On top of a sprayer's tank lies a smooth painted ABS deck where people rest canisters and wet hands while filling. This part gives that deck grip and a contrasting surface. Measured forward from the filler's centre, the deck is 331 mm wide at the centre itself, 372 mm wide at 60 mm and 355 mm wide at its front edge, 574 mm out; the filler's ring is 286 mm across, and six M5 screws with 9.5 mm heads hold the deck at 168, 353 and 538 mm, 140 mm to each side. The screws must stay reachable. Expect sun, rain and splashes of concentrate; 200 a year.

Grip comes from edges, so the part is a thin sheet full of openings: 2 mm ASA, coloured right through, so scratches do not show another colour. It is glued to the deck, whose ABS takes the same glue; the glue meets the deck's paint, though, so the paint is scuffed and wiped clean first.

The sheet is ASA because it has no paint to shade it. Bare ABS does not stand the sun: it chalks and turns brittle. ASA keeps its colour and toughness outdoors far longer, and is cut and glued in the same way. Solvent-based concentrate attacks both plastics, so splashes must be rinsed off at once.

The openings are diamonds of 20 × 10 mm, staggered at 46 × 32 mm. A diamond is cut only where it fits whole, with several millimetres of sheet left outside its corners, and none is centred within 20 mm of a screw. No thin slivers stand between the openings.

- The sides stay 16 mm inside the deck's edge, so a hand that slides over the side does not lift the sheet.
- It begins beside the filler's centre, where its two ends are only about 4 mm wide and need careful gluing, goes round the ring with 2 mm to spare, and runs to the deck's front edge.
- Six 11 mm holes leave the screw heads free, so the deck comes off with its mesh in place.

A steel-rule die cuts outline, diamonds and holes in one stroke, and is cheap enough for 200 a year.

The part in CadQuery (millimetres):

```python
"""Tank mesh. x points forward and y to the left; the filler's centre is at x = -58, and z = 0 is the deck's top."""

import math
import cadquery as cq

RIGHT, LEFT = -1, 1
SIDES = (RIGHT, LEFT)
CLEAR = {3: 3.4, 4: 4.5, 5: 5.5, 6: 6.6, 8: 9, 10: 11, 12: 13.5}  # ISO 273 medium
TANK_FRONT = 518
FILLER_X = -58
DECK_SCREWS = [(x, side * 140) for x in (110, 295, 480) for side in SIDES]
DECK_PANEL_T = 2  # ASA sheet, which stands the sun without paint
DECK_MARGIN = 16
DECK_PLATE_HALF = (186, 176)
DECK_TAIL_R = 160
MESH_PITCH, MESH_HOLE = (46, 32), (20, 10)  # the diamonds' pitch and size
RING_D = 286


def tank_deck_outline(inset=0):
    wide, narrow = DECK_PLATE_HALF
    half = [(FILLER_X - 45, -0.94 * DECK_TAIL_R), (FILLER_X + 60, -wide), (TANK_FRONT + 100, -narrow)]
    points = half + [(x, -y) for x, y in half[::-1]]
    return cq.Workplane("XY").polyline(points).close().offset2D(-inset, "intersection")


def mesh(plate, keep_clear=()):
    """Staggered diamonds, wherever one fits whole."""
    box, (px, py), (a, b) = plate.BoundingBox(), MESH_PITCH, MESH_HOLE
    spots = [((i + j % 2 / 2) * px, j * py / 2) for i in range(int(box.xmin // px), int(box.xmax // px) + 1) for j in range(-12, 13)]
    spots = [
        (x, y)
        for x, y in spots
        if all(
            plate.isInside(cq.Vector(x + u, y + v, DECK_PANEL_T / 2))
            for u, v in ((a - 3, 0), (3 - a, 0), (0, b + 3), (0, -b - 3))
        )
    ]
    spots = [s for s in spots if all(math.dist(s, c) > a for c in keep_clear)]
    diamond = (
        cq.Workplane("XY")
        .polyline([(a / 2, 0), (0, b / 2), (-a / 2, 0), (0, -b / 2)])
        .close()
        .extrude(DECK_PANEL_T)
        .val()
    )
    return cq.Workplane("XY").pushPoints(spots).eachpoint(lambda loc: diamond.moved(loc))


length = TANK_FRONT - 2 - FILLER_X
panel = (
    tank_deck_outline(DECK_MARGIN)
    .extrude(DECK_PANEL_T)
    .intersect(
        cq.Workplane("XY", origin=(FILLER_X, 0, 0)).box(length, 500, DECK_PANEL_T, centered=(False, True, False))
    )
    .cut(cq.Workplane("XY", origin=(FILLER_X, 0, 0)).circle(RING_D / 2 + 2).extrude(DECK_PANEL_T))
)
panel = panel.cut(mesh(panel.solids().val(), DECK_SCREWS))
panel = panel.cut(cq.Workplane("XY").pushPoints(DECK_SCREWS).circle(CLEAR[10] / 2).extrude(DECK_PANEL_T))

result = panel
```
